Inside a pole-operated switch, this piece turns with the handle's shaft and must move a slide 54 mm while the handle swings 80 degrees. Sizes run from the shaft axis. Two M5 screws, 5.5 mm above and below it at mid-swing, clamp the piece to the hub. The slide is driven by an 8 mm pin with a 6 mm staked tail, straight above the axis at mid-swing. A fixed steel tab, 16 mm wide and 3 mm thick, stands 27.5 mm below the axis and must end the swing both ways. With the cover open and the switch off, a pawl stands 19 mm in front of the axis, from 27 mm below it downwards, and must block the closing turn. The handle can bring 13 N·m. Indoors, greased, 2,000 a year.

The stroke sets the pin's radius: 54 / (2 sin 40°) = 42 mm. The piece is a 36 mm disc with an 18 mm wide arm to the pin hole, laser-cut from 3 mm S235 and zinc plated. Radii of 10 mm lead the arm into the disc.

Two horns, each 10 mm wide, reach 30.5 mm from the axis on the side away from the arm. Each has a flank that lies flat against the tab at one end of the swing, so the tab stops the handle directly and the slide is spared. The tab pushes back with 13 N·m / 27.5 mm = 470 N. About 11.5 mm from the horn's root that bends it with 5.4 N·m, or 108 MPa in a 10 x 3 mm section, under half of S235's yield.

At off, the outer flank of one horn stands 18 mm in front of the axis. The pawl meets it after about 2 degrees, so no further feature is needed.

The part in CadQuery (millimetres):

```python
"""Crank."""

import math

import cadquery as cq

PLATE = 3
M5_HOLE = 5.2
THROW = 40
HUB_D = 36
HUB_SCREWS = [(0, -5.5), (0, 5.5)]
CRANK_R = 42
STOP_R = 27.5
STOP_W = 16
TAIL_HOLE = 6.2


def turned(x, y):
    """A point turned about the hub by the throw."""
    a = math.radians(THROW)
    return (x * math.cos(a) - y * math.sin(a), x * math.sin(a) + y * math.cos(a))


def mirrored(point):
    return (-point[0], point[1])


# horns that meet the tab
shoulder = turned(HUB_D / 2, 0)
outer_tip = turned(HUB_D / 2, -STOP_R - 3)
inner_tip = turned(STOP_W / 2, -STOP_R - 3)
root = turned(STOP_W / 2, -math.sqrt((HUB_D / 2) ** 2 - (STOP_W / 2) ** 2))

hub = (
    cq.Workplane("XY")
    .moveTo(*shoulder)
    .threePointArc((0, HUB_D / 2), mirrored(shoulder))
    .lineTo(*mirrored(outer_tip))
    .lineTo(*mirrored(inner_tip))
    .lineTo(*mirrored(root))
    .threePointArc((0, -HUB_D / 2), root)
    .lineTo(*inner_tip)
    .lineTo(*outer_tip)
    .close()
    .extrude(PLATE)
)

arm = cq.Workplane("XY").center(0, CRANK_R / 2).slot2D(CRANK_R + 18, 18, 90).extrude(PLATE)

holes = (
    cq.Workplane("XY")
    .pushPoints(HUB_SCREWS)
    .circle(M5_HOLE / 2)
    .extrude(PLATE)
    .pushPoints([(0, CRANK_R)])
    .circle(TAIL_HOLE / 2)
    .extrude(PLATE)
)

result = (
    hub.union(arm)
    .edges("|Z")
    .edges(cq.selectors.BoxSelector((-10, 15, -1), (10, HUB_D / 2, PLATE + 1)))
    .fillet(10)
    .cut(holes)
)
```
